The top of a robot's sheet guard, about 10 kg in all, needs a support that also guides the cables dropping through it. With x from the robot's middle and y and z from the shoulder axes' datum, the support is held on the base's upright front face at y −155 by M6 screws at x ±40 and ±100, z 190; the guard's top rests at z 210 and is held by M4 screws at x ±128, y −330 and −230. A 36 by 86 mm rubber cable plate sits at x 0, y −280 and a 12 mm hose grommet at x 54, y −280; the guard leaves 322 mm of width and ends inside at y −413. One is needed per robot, 100 a year, in a dusty hall.

A shelf on an upright face is one bend, so this is a laser-cut and bent angle of 4 mm DC01 sheet. No special tool is needed.

The shelf is 290 mm wide and reaches from y −155 to −385, so it stays clear of the guard's sides and front. The upright leg is 29 mm high and takes the four M6 screws.

The thickness serves two things. The M4 screws get their thread in the sheet itself, so nobody has to hold nuts under the shelf. It is also strong and stiff enough: 98 N at 125 mm from the base bends a 290 × 4 mm section with 16 MPa, and the shelf sags there by about 0.2 mm.

The openings for the cable plate and the grommet are cut in the same laser pass. The two front corners are rounded to 5 mm.

CAD program (build123d, mm):

```python
"""Cover carrier. Carries the cover's top and guides the cables."""

from build123d import *

CLEARANCE = {3: 3.4, 4: 4.5, 6: 6.6, 8: 9, 10: 11}
TOP_Y = (-155, 50)
TOP_Z = (163, 210)
CARRIER_SCREWS = [(x, 190) for x in (-100, -40, 40, 100)]
TOP_SCREWS = [(x, y) for y in (-330, -230) for x in (-128, 128)]
CARRIER_T, CARRIER_X, CARRIER_Y, CARRIER_Z, CORNER_R = 4, 145, -385, 181, 5
BRACKET_Y = -280
AIR_X = 54
ENTRY = (36, 86)
GROMMET_D = 12
UP = (0, 0, 1)
REAR = (0, 1, 0)


def spots(out, level, points):
    """Points on the face that looks toward out; each gives the two other coordinates."""
    k = [abs(v) for v in out].index(1)
    return [(*p[:k], level, *p[k:]) for p in points]


def facing(out, level, points=((0, 0),)):
    return [Location(Plane(p, z_dir=out)) for p in spots(out, level, points)]


def turned(profile, axis=Axis.Z):
    """A body of revolution: (radius, z) about Z, or (x, radius) about X."""
    with BuildPart() as body:
        with BuildSketch(Plane.XZ):
            with BuildLine():
                Polyline(*profile, close=True)
            make_face()
        revolve(axis=axis)
    return body.part


def cut_at(places, cutter):
    with Locations(*places):
        add(cutter, mode=Mode.SUBTRACT)


def plain_hole(d, depth):
    return turned([(0, 0), (d / 2, 0), (d / 2, -depth), (0, -depth)])


def rounded(corners):
    """A polygon of corners (x, y) or (x, y, radius)."""
    with BuildSketch() as outline:
        with BuildLine():
            Polyline(*[c[:2] for c in corners], close=True)
        make_face()
        for c in corners:
            if len(c) == 3:
                fillet(outline.vertices().sort_by_distance((*c[:2], 0))[0], c[2])
    face = outline.face()
    return face if face.normal_at().Z > 0 else -face


y, z, t = TOP_Y[0], TOP_Z[1], CARRIER_T
with BuildPart() as carrier:
    section = rounded([(CARRIER_Y, z), (y, z, 2 * t), (y, CARRIER_Z), (y - t, CARRIER_Z), (y - t, z - t, t), (CARRIER_Y, z - t)])
    extrude(Plane.YZ * section, CARRIER_X, both=True)
    fillet(carrier.edges().filter_by(Axis.Z).group_by(Axis.Y)[0], CORNER_R)
    with BuildSketch(Plane.XY.offset(z)):
        with Locations((0, BRACKET_Y)):
            RectangleRounded(*ENTRY, CORNER_R)
        with Locations((AIR_X, BRACKET_Y)):
            Circle(GROMMET_D / 2)
    extrude(amount=-t, mode=Mode.SUBTRACT)
    cut_at(facing(UP, z, TOP_SCREWS), plain_hole(4, t))
    cut_at(facing(REAR, y, CARRIER_SCREWS), plain_hole(CLEARANCE[6], t))

result = carrier.part
```
